Two 196 mm disc brushes spin side by side under a steel deck plate and throw dirty water. Design the cover that keeps it in.

Datum: the plate's underside, midway between the brush axes, which lie 101 mm to each side. The floor is 58 mm below, and the deck can sink another 10 mm. Around each axis the plate has a 40 mm motor pilot and four M6 screws at ±36.8 mm both ways, in steel sleeves of 8 mm. Water jets with M14 threads pass 28 mm ahead, 40 mm to each side. A spring's screw sits 17 mm behind the middle.

A flexible strip brush, 3 mm thick and 335 mm long, must wrap the outer half of each disc. Between the strips, the front needs closing and the rear must let water out to the squeegee. 1,500 a year.

Water has to stay in at the front and sides but leave at the rear, so the lower edge can't be level. I make one oblong pan, 212 x 414 mm, in 3 mm ABS. At this volume a mould pays, and the shape draws straight up with 1 degree of draft.

The rim clears the discs by about 5 mm. It ends 34 mm above the floor. Only at the front, between the strip brushes, does it dip to 15 mm as an apron, which still clears the floor by 5 mm when the deck sinks 10. The strips start 202 mm apart, so the apron's foot is 204 mm wide and reaches 1 mm behind each of them. A foot of 168 mm would leave a gap of 17 mm beside each strip, open up to the rim, and let water out at the front. The half-round ends have a radius of 106 mm, so a 335 mm strip covers exactly half of each.

The motor screws pass through 8.5 mm holes around their steel sleeves. The motors are then clamped metal to metal, and the plastic can't creep under them. Ten 3.4 mm holes for the strips are drilled through the rim afterwards, since they lie across the draw.

CAD program (FreeCAD, mm):

```python
"""Shroud. z = 0 is the floor and the front faces -x; the brief's datum lies at x = -97, y = 0, z = 58."""

import math
import FreeCAD as App
import Part
from FreeCAD import Vector

SIDES = (-1, 1)
PANEL = 3
CLEAR = {3: 3.4, 4: 4.5, 5: 5.5, 6: 6.6, 8: 9}
BRUSH_X = -97
BRUSH_Y = 101
SHROUD_R = 106
DECK_PLATE_Z = 58
MOTOR_BOLT = 36.8
SPRING_X = -80


def oblong(z, grow=0):
    """The outline round both brushes at a height, grown all round."""
    radius = SHROUD_R + grow
    edges = []
    for side, start in ((1, 0), (-1, 180)):
        centre = Vector(BRUSH_X, side * BRUSH_Y, z)
        turns = [math.radians(start + step) for step in (0, 45, 90, 135, 180)]
        p = [centre + Vector(radius * math.cos(a), radius * math.sin(a), 0) for a in turns]
        edges += [
            Part.Arc(p[0], p[1], p[2]).toShape(),
            Part.Arc(p[2], p[3], p[4]).toShape(),
            Part.LineSegment(p[4], Vector(p[4].x, -p[4].y, z)).toShape(),
        ]
    return Part.Wire(edges)


def drafted(start, end, draft, grow=0):
    """The oblong drawn up from start to end, narrowing by the draft angle."""
    shrink = abs(end - start) * math.tan(math.radians(draft))
    return Part.makeLoft([oblong(start, grow), oblong(end, grow - shrink)], True, True)


def hole_depth(d, wall):
    return wall + 1 + d / 4


PORT_D = 14

BRUSHES = [(BRUSH_X, side * BRUSH_Y) for side in SIDES]
SHROUD_LOW, APRON_LOW, APRON_Y, BAND_Z, BAND_H, STRIP_R = 34, 15, BRUSH_Y + 1, 38, 12, SHROUD_R + 0.5  # the apron's foot reaches 1 mm behind each strip
LIMITER = (8, 16, 1.5)  # sleeve, flange and flange height: the motors' screws clamp steel, and only hold the shroud up
LIMITERS = [(x + a * MOTOR_BOLT, y + b * MOTOR_BOLT) for x, y in BRUSHES for a in SIDES for b in SIDES]
BAND_ANGLES = (6, 40, 90, 140, 174)
WATER_X, WATER_Y, PILOT_D = -125, 40, 40  # each brush has its jet, over a trough in its back


def deck_holes(screw):
    """What the deck plate and the shroud share: motor pilots, their screws, and the water jets."""
    places = [(BRUSHES, PILOT_D + 0.4), (LIMITERS, screw), ([(WATER_X, side * WATER_Y) for side in SIDES], PORT_D + 0.6)]
    return [Part.makeCylinder(d / 2, 10, Vector(x, y, DECK_PLATE_Z - 5)) for spots, d in places for x, y in spots]


def band_holes(d, wall):
    """The band's screws, square to the wall round each brush."""
    depth = hole_depth(d, wall)
    drills = []
    for x, y in BRUSHES:
        for angle in BAND_ANGLES:
            turn = math.radians(angle + 180 * (y < 0))
            way = Vector(math.cos(turn), math.sin(turn), 0)
            start = Vector(x, y, BAND_Z + BAND_H / 2) + way * (STRIP_R - depth)
            drills.append(Part.makeCylinder(d / 2, depth + 20, start, way))
    return drills


def shroud_form(inset=0):
    top = DECK_PLATE_Z - inset
    pan = drafted(APRON_LOW - 20, top, 1, 1 - inset)
    rim = [e for e in pan.Edges if e.CenterOfMass.z > top - 0.1]
    return pan.makeFillet(1.5 * PANEL - inset, rim)


def shroud_hem():
    """All that lies under the shroud's edge, which dips to an apron at the front."""
    corners = [
        (APRON_Y, APRON_LOW),
        (APRON_Y + 3, SHROUD_LOW + 1),
        (-APRON_Y - 3, SHROUD_LOW + 1),
        (-APRON_Y, APRON_LOW),
    ]
    outline = Part.makePolygon([Vector(-310, y, z) for y, z in corners + corners[:1]])
    apron = Part.Face(outline).extrude(Vector(BRUSH_X + 310, 0, 0))
    return Part.makeBox(400, 600, SHROUD_LOW + 40, Vector(-300, -300, -40)).cut(apron)


shroud = shroud_form().cut(shroud_form(PANEL)).cut(shroud_hem())
spring_hole = Part.makeCylinder(9 / 2, PANEL + 2, Vector(SPRING_X, 0, DECK_PLATE_Z - PANEL - 1))
for drill in deck_holes(LIMITER[0] + 0.5) + [spring_hole] + band_holes(CLEAR[3], PANEL):
    shroud = shroud.cut(drill)

result = shroud
Part.show(result)
```
